- Holds a tripod head or camera on top of a motorized pan head, and is put away with a coin.
- Datum: housing's top face, z = 0, on the pan axis.
- Thread: 3/8-16 UNC, standing 7.5 mm above the datum when up; stowed, 2 mm at most.
- Housing: 9.7 mm hole down to z −9.4. From below, a slot 16.2 × 9.8 mm with round ends rises to z −3. Crosswise to it, a like seat rises only to z −9.
- Below: a floor at z −13.4, with room for a quarter turn inside 16.2 mm diameter.
- Spring: 4.5 mm outside, standing on z −14 and pushing up; 10.5 mm long when stowed.
- Loads: 67 N either way, and 4 N m when a head is screwed on. The head rests on a rubber ring round the screw, 1 mm above the datum, which takes the push.
- Outdoors; handled daily. Yearly need: 1,500.

The slot and the crosswise seat call for a pair of lugs: 16 × 9.6 mm with round ends, 0.1 mm clear all round. In the seat they keep the stowed screw from turning. Pressed down 0.4 mm and turned a quarter, they find the slot, and the spring lifts the screw 6.4 mm. The slot then stops them from turning while a head is screwed on.

The lugs are 3 mm thick and the whole screw is 13.5 mm long, so it stands 1.5 mm above the housing when stowed.

A 4.8 mm bore, 8.5 mm deep, houses the spring. The weakest section is then a tube of 7.5 over 4.8 mm at the neck; 4 N m twists it with 4000 × 3.75/258 = 58 MPa. Stainless 303 stands that and the weather, and it turns well. The lugs, bore and coin slot are milled afterwards. The slot is 2 mm wide and 1.8 mm deep, which leaves 3.2 mm of metal above the bore.

CAD program (CadQuery, mm):

```python
"""Pop-up screw. 3/8-16 UNC. Its lugs lie in the housing's seat when it is stowed, and in the housing's slot when it is up.
Origin on the axis at the lugs' underside, 12 mm below the housing's top face when stowed.
POPUP_TOP, LEDGE_Z, STOW_Z and POPUP_Z are heights in the pan head, where that face lies at 47.5."""

import cadquery as cq

UNC38 = 9.525
POPUP_TOP = 49
POPUP_THREAD = 8
POPUP_NECK_D = 7.5
COIN_W, COIN_DEEP = 2, 1.8
LUG_L = 16
LUG_W = 9.6
LUG_T = 3
LEDGE_Z = 38.1
STOW_SEAT = 0.4
STOW_Z = LEDGE_Z + STOW_SEAT
POPUP_Z = STOW_Z - LUG_T
POPUP_BORE_D, POPUP_BORE_DEEP = 4.8, 8.5

top = POPUP_TOP - POPUP_Z
thread, edge = top - POPUP_THREAD, (UNC38 - POPUP_NECK_D) / 2
screw = (
    cq.Workplane("XY")
    .slot2D(LUG_L, LUG_W, 90)
    .extrude(LUG_T)
    .faces(">Z").workplane()
    .circle(POPUP_NECK_D / 2)
    .extrude(thread - LUG_T)
    .faces(">Z").workplane()
    .circle(UNC38 / 2)
    .extrude(POPUP_THREAD)
    .faces(">Z").edges()
    .chamfer(edge)
    .faces("<Z").workplane()
    .hole(POPUP_BORE_D, POPUP_BORE_DEEP)
    .faces(">Z").workplane()
    .rect(COIN_W, LUG_L)
    .cutBlind(-COIN_DEEP)
)

result = screw
```
